A steel pot, 203.2 mm outside, hangs through a plastic table by a flat ring of 250 mm welded round it. This part carries the ring 40 mm above the table; the steel weighs about 9 kg. The weld under the ring needs 5.5 mm of room in width and depth. Seen from the pot's axis, M5 screws rise from the table into the ring at radius 114, at 45 degrees and every 90 from there. Four swing bolts for the lid pivot at radius 117, at 0, 90, 180 and 270 degrees, on 8 x 30 mm pins that lie against the ring's underside. Their eyes are 18 mm across and 9 wide, and rise through notches in the ring, 13 mm wide and open from radius 108 to its rim. Open, the first two lean outward 45 degrees from upright, the last two 63, and should rest there. People wipe the fixture clean. One is made a year.

A thick, smooth plastic block suits a part that only carries weight and gets wiped. It is routed from 40 mm polyethylene plate: a 290 mm square with 70 mm corners and a 204 mm bore, which leaves 0.4 mm round the pot. A step 5.5 mm deep and 214.2 mm wide at the top clears the weld.

The swing bolts lie in pockets cut from above. Each pin has a bed 8 mm deep, so the ring closes over it and no other fastener is needed. Each eye has a pocket 11 mm wide and 14 deep, 1 mm clear at each side and below. The pocket's outer end stops the open bolt: at radius 126.7 for the 45 degree lean and 133.7 for 63 degrees. At least 11 mm of wall remains outside. The pocket corners have a radius of 3.5 mm, which a 6.35 mm cutter can make.

The part in CadQuery (millimetres):

```python
"""Ring pad."""

import math
import cadquery as cq

CLEAR = {3: 3.4, 4: 4.5, 5: 5.5, 6: 6.6, 8: 9, 12: 13.5}  # ISO 273 medium
RING_CIRCLE = 114
CAN_D = 203.2
CAN_PLAY = 0.8
PAD, PAD_R, PAD_T = 290, 70, 40
BEAD_ROOM = 5.5  # under the ring, for its weld
SWING_SLOT = 11
SWING_DEPTH = 14
SWING_D = 8
SWING_PIN = 30
SWING_CIRCLE = 117
SWING_CORNER = 3.5
SWING_LEANS = (45, 45, 63, 63)  # open, each bolt rests on the end of its pocket; the last two lie further out

PIN_POCKET = (SWING_PIN + SWING_D + 0.5, SWING_D + 0.1)


def swing_beds():
    """Pockets for the swing bolts' eyes and for their pins, each with its depth"""
    beds = (
        cq.Workplane("XY", origin=(0, 0, PAD_T))
        .polarArray(SWING_CIRCLE, 0, 360, 4)
        .slot2D(*PIN_POCKET, 90)
        .extrude(-SWING_D)
    )
    for k, lean in enumerate(map(math.radians, SWING_LEANS)):
        inner, outer = CAN_D / 2 - SWING_SLOT, SWING_CIRCLE + SWING_D / 2 * (math.tan(lean) + 1 / math.cos(lean))
        eye = (
            cq.Workplane("XY")
            .box(outer - inner, SWING_SLOT, SWING_DEPTH, centered=(False, True, False))
            .edges("|Z")
            .fillet(SWING_CORNER)
            .translate((inner, 0, PAD_T - SWING_DEPTH))
            .rotate((0, 0, 0), (0, 0, 1), 90 * k)
        )
        beds = beds.union(eye)
    return beds


pad = (
    cq.Workplane("XY")
    .rect(PAD, PAD)
    .extrude(PAD_T)
    .edges("|Z")
    .fillet(PAD_R)
    .faces(">Z")
    .workplane(origin=(0, 0, PAD_T))
    .cboreHole(CAN_D + CAN_PLAY, CAN_D + 2 * BEAD_ROOM, BEAD_ROOM)
    .polarArray(RING_CIRCLE, 45, 360, 4)
    .hole(CLEAR[5])
    .cut(swing_beds())
)

result = pad
```
